Inside a belt tray, each side wall is faced with a suede panel. This part is the stiff core that gives the panel its shape.

- Datum: the side wall's lower edge and its mid-length.
- The panel stands on the tray's floor, at 4 mm.
- Along the wall it has 170 mm between the neighbouring surfaces and must drop in freely.
- The wall's finished rim is at 71.5 mm at mid-length and falls towards the front at 17.7 degrees. The panel must stay below it.
- Suede 0.5 mm thick is folded round all edges and glued behind. It should not be folded tighter than 0.5 mm inside radius.
- Left and right walls are mirror images. One each per tray: 4,000 a year.

The fold sets the thickness. Suede turned right round an edge at 0.5 mm radius needs a core of 1 mm, and 1 mm card is stiff enough for a panel that is glued to a wall.

Each fold adds 1 mm beyond the card's edge. The card is therefore 167.2 mm wide, which makes a panel of 169.2 mm with 0.4 mm of play a side. Its foot is at 5 mm, so that the folded suede just stands on the floor.

The top runs parallel to the rim, 1.5 mm below it. The fold takes up about 1 mm of that, and the panel ends roughly half a millimetre under the rim. This makes the card 91.7 mm high at the back and 38.3 mm at the front.

The outline has four straight edges and no handed feature. One steel-rule die cuts it, and the card is turned over for the other wall.

The model, in CadQuery:

```python
"""Side card."""

from math import atan, tan
import cadquery as cq

DEPTH = 180
BACK_HEIGHT = 100
FRONT_HEIGHT = 46
KNEE = 5  # level at each end of a side's rim
LINER_DROP = 1  # liners below the rim
WALL = 4  # MDF inside the walls
BOARD = 3  # MDF inside base, rails, dividers and ramp
CARD = 1  # card inside and behind the liners
THIN_CARD = 0.5  # card on and under the base
SKIN = 0.5  # leather and suede
FOLD = 0.5  # inside radius of every fold; the boards' edges are sanded to it but drawn sharp
PAD_PLAY = 0.8  # liners and floor pad are this much shorter than their room
BOX_Z = 2 * SKIN
BOX_DEPTH = DEPTH - 2 * SKIN
BOX_BACK, BOX_FRONT = BACK_HEIGHT - SKIN - BOX_Z, FRONT_HEIGHT - SKIN - BOX_Z
RIM_RUN = BOX_DEPTH - 2 * KNEE  # the sloping part of a side
RIM_SLOPE = atan((BOX_BACK - BOX_FRONT) / RIM_RUN)
ROUND = FOLD + SKIN  # outside radius of a fold
OPEN_DEPTH = BOX_DEPTH - 2 * (WALL + SKIN)
FLOOR_Z = BOX_Z + BOARD + THIN_CARD + SKIN
PAD_DEPTH = OPEN_DEPTH - PAD_PLAY - 2 * ROUND
PAD_FOOT = FLOOR_Z - BOX_Z + ROUND


def side(width, bottom, drop):
    """A side, whose top runs drop below the box's rim: sloping, and level beside the back and front walls."""
    end, knee = width / 2, min(width, RIM_RUN) / 2
    middle, rise = (BOX_BACK + BOX_FRONT) / 2 - drop, knee * tan(RIM_SLOPE)
    high, low = middle + rise, middle - rise
    return list(dict.fromkeys([(-end, bottom), (-end, high), (-knee, high), (knee, low), (end, low), (end, bottom)]))


SIDE_PAD = side(PAD_DEPTH, PAD_FOOT, FOLD + LINER_DROP)

result = cq.Workplane("XY").polyline(SIDE_PAD).close().extrude(CARD)
```
